Each leg of a 15 kg crop sprayer ends at the top in a flat head, and this part joins that head to the body's floor plate.

The floor plate is 2 mm thick and lies above. It has M3 clearance holes on a 39 × 30 mm rectangle centred on our datum, the long side across the craft; their screws go in from below. The leg's head is 14 mm thick, 30 mm long across the craft and flat on top. Two M3 cross holes run through its thickness, 7.5 mm below its top and 10 mm to each side of the datum.

The skid is 136 mm outboard. In a 3 g landing each leg pushes up with 110 N there, so 15 N m arrives at the head. Legs get replaced in the field with a hex key, in mud and spray. 1,200 a year.

A fork under a plate does this job: the head slides up between two cheeks and two cross screws hold it. I mill it from 6061-T6, cheeks up, then face the plate to thickness and drill the cross holes through both cheeks in a jig.

The 15 N m over screws 20 mm apart is 750 N on each. Two cheeks of 5.45 mm share that, about 23 MPa under a 3 mm screw. One cheek is drilled clear and the other tapped, so no loose nut is needed in the field.

The slot is 14.1 mm wide for the 14 mm head, with a 0.8 mm lead-in at its mouth. The plate is 46 × 38 × 4 mm. The cheeks are 32 mm long and 25 mm over both, which leaves 1.5 mm beside the heads of the plate's screws. Their lower corners are rounded by 4 mm.

The part in build123d (millimetres):

```python
"""Leg mount."""

from build123d import *

UP = (Align.CENTER, Align.CENTER, Align.MIN)
DOWN = (Align.CENTER, Align.CENTER, Align.MAX)
CUT = Mode.SUBTRACT
M3_CLEAR = 3.4
HEAD_W = 14
HEAD_PLAY = 0.1
FORK_LEAD_IN = 0.8
MOUNT_L = 46
MOUNT_W = 38
MOUNT_T = 4
MOUNT_SCREWS = (39, 30)
CHEEK_L, CHEEK_W, CHEEK_H, CHEEK_R, CHEEK_SCREWS, CHEEK_DROP = 32, 25, 12, 4, 10, 7.5


def mirrored(half):
    return [*half, *((-x, y) for x, y in reversed(half))]


with BuildPart() as mount:
    with BuildSketch():
        RectangleRounded(MOUNT_L, MOUNT_W, 3)
        with GridLocations(*MOUNT_SCREWS, 2, 2):
            Circle(M3_CLEAR / 2, mode=CUT)
    extrude(amount=MOUNT_T)
    Box(CHEEK_L, CHEEK_W, CHEEK_H, align=DOWN)
    fillet(mount.edges().filter_by(Axis.Y).group_by(Axis.Z)[0], CHEEK_R)
    Box(CHEEK_L, HEAD_W + HEAD_PLAY, CHEEK_H, align=DOWN, mode=CUT)
    with BuildSketch(Plane.YZ):  # lead-in
        Polygon(*mirrored([((HEAD_W + HEAD_PLAY) / 2 + FORK_LEAD_IN, -CHEEK_H), ((HEAD_W + HEAD_PLAY) / 2, FORK_LEAD_IN - CHEEK_H)]), align=None)
    extrude(amount=CHEEK_L, both=True, mode=CUT)
    with Locations(*((x, 0, -CHEEK_DROP) for x in (-CHEEK_SCREWS, CHEEK_SCREWS))):
        Cylinder(1.5, CHEEK_W, rotation=(90, 0, 0), mode=CUT)
        Cylinder(1.6, CHEEK_W, rotation=(90, 0, 0), align=UP, mode=CUT)

result = mount.part
```
